A table robot drives and steers by the speed difference of two wheels. This is the tread of one of them.

- Rim: 25 mm wide, 84 mm diameter at both edges, rising to 86 in the middle. The tyre must stay on it for life.
- Rolling diameter: 100 mm at mid-width, which sets the axle 50 mm above the deck.
- A fixed plate stands 2.5 mm inboard of the rim's edge.
- Load: up to 147 N. Drive torque: up to 1.8 Nm.
- Deck: smooth, dry panels with steps up to 2 mm. With one tyre on a step the robot leans sideways by about 0.4°, and the effective track should not wander.
- Indoors, up to 2.2 m/s; no marks on the deck.
- Quantity: 6,000 a year.

Grip, wear and a lasting hold on the rim point to polyurethane moulded straight over the finished wheel. I use TPU, which bonds to a bare, primed rim and needs no separate fitting. The rim's 1 mm crown also keys the tyre against sideways creep.

At peak torque the bond carries 1.8 / 0.043 = 42 N over some 6,700 mm², so its shear is negligible.

The tread is 7 mm thick in the middle. Its face is an arc, 100 mm in diameter at mid-width and 98.8 at the edges before they are rounded. With 0.6 mm of fall over 12.5 mm, contact stays near the middle when the robot leans by 0.4°, and so does the track that the steering relies on. A flat tread would run on one edge.

The outer edges are rounded by 2.5 mm, so that a panel step meets no sharp corner. The tyre is as wide as the rim, which keeps the 2.5 mm to the plate and lets the mould shut on both faces of the rim.

The model, in CadQuery:

```python
"""Tyre. The axle is z, pointing outward; z = 0 is the gearbox's front face, 10.5 mm inboard of the rim's inner edge."""

import cadquery as cq

WHEEL_D, WHEEL_W, TRACK = 100, 25, 270
GEARBOX_X = 112
TREAD_Z = TRACK / 2 - GEARBOX_X
RIM_R = 42
RIM_CROWN = 1

inner, outer, r = TREAD_Z - WHEEL_W / 2, TREAD_Z + WHEEL_W / 2, WHEEL_D / 2
section = (
    cq.Sketch()
    .segment((r - 0.6, inner), (RIM_R, inner))
    .segment((RIM_R + RIM_CROWN, TREAD_Z))
    .segment((RIM_R, outer))
    .segment((r - 0.6, outer))
    .arc((r - 0.6, outer), (r, TREAD_Z), (r - 0.6, inner))
    .assemble()
    .vertices(">X")
    .fillet(2.5)
    .reset()
)
tyre = cq.Workplane("XZ").placeSketch(section).revolve(360, (0, 0, 0), (0, 1, 0))

result = tyre
```
